The right side of a travelling gripper arm carries circuit boards and a belt, and needs a removable cover, 150 a year. Take x from the arm's middle plane, y back from its nose plate and z from the side plate's lower edge. The side plate's outer face is at x = 54, with M3 threads at y = 30 and 450, z = 24 and 116. The nose plate reaches x = 55 and from z = -4 to 145. Behind y = 482 the arm passes a fixed housing. Inside, a moving head comes out to x = 28 at the bottom and moving leads to x = 37.5 at the top. Every gram is accelerated with the arm.

Weight and the 1 mm between side plate and nose edge both point to thin sheet: aluminium 5052 of 1 mm, which folds without cracking. The cover weighs about 0.24 kg.

It is one laser-cut blank with two folds. The lower lip turns in by 24 mm and ends at x = 31, 3 mm from the head. The upper one turns in by 14 mm and ends at x = 41, 3.5 mm from the leads. They close the gaps above and below the side plate as far as the moving parts allow, and stiffen a panel 480 mm long.

It is as high as the nose plate, so the two edges line up, and stops 2 mm short of the housing. Four 3.4 mm holes take the M3 screws. The edges are broken by 0.3 mm before powder coating, since this cover is handled at each service.

The part in CadQuery (millimetres):

```python
"""Right cover of the gripper arm. x counts from the arm's middle plane; the nose plate's back lies at y = -352, the side plate's lower edge at z = 476."""

import cadquery as cq

CLEAR = {2: 2.4, 2.5: 2.9, 3: 3.4, 4: 4.5, 5: 5.5, 8: 9}
EDGE_BREAK = 0.3  # brushed onto the cut edges of the large outer sheets
ARM_IN, SIDE_T, COVER_T, ARM_TOP = 50, 4, 1, 621
ARM_OUT = ARM_IN + SIDE_T + COVER_T
ROMA_Z = 472
NOSE_Y = -352
COVER_BACK = 128
COVER_SCREWS = [(y, z) for y in (-322, 98) for z in (500, 592)]

bottom = ROMA_Z
lips = (24, 14)
bend = 2 * COVER_T  # outside radius; the inside radius is the sheet's thickness

# The folded sheet: a lip below, the side, a lip above
cover = (
    cq.Workplane("XZ", origin=(0, COVER_BACK, 0))
    .moveTo(ARM_OUT - lips[0], bottom)
    .lineTo(ARM_OUT - bend, bottom)
    .tangentArcPoint((bend, bend))
    .lineTo(ARM_OUT, ARM_TOP - bend)
    .tangentArcPoint((-bend, bend))
    .lineTo(ARM_OUT - lips[1], ARM_TOP)
    .lineTo(ARM_OUT - lips[1], ARM_TOP - COVER_T)
    .lineTo(ARM_OUT - bend, ARM_TOP - COVER_T)
    .tangentArcPoint((COVER_T, -COVER_T))
    .lineTo(ARM_OUT - COVER_T, bottom + bend)
    .tangentArcPoint((-COVER_T, -COVER_T))
    .lineTo(ARM_OUT - lips[0], bottom + COVER_T)
    .close()
    .extrude(COVER_BACK - NOSE_Y)
)

# Along the sheet's outline, on both faces, but not across its thickness
ends = cover.faces("|Y").edges().filter(lambda e: e.Length() > 1.1 * COVER_T)
tips = cover.edges("|Y").filter(lambda e: e.Center().x < ARM_IN)
cover = cover.newObject(ends.vals() + tips.vals()).chamfer(EDGE_BREAK)

screw_holes = (
    cq.Workplane("YZ", origin=(ARM_OUT, 0, 0))
    .pushPoints(COVER_SCREWS)
    .circle(CLEAR[3] / 2)
    .extrude(-COVER_T)
)
cover = cover.cut(screw_holes)

result = cover
```
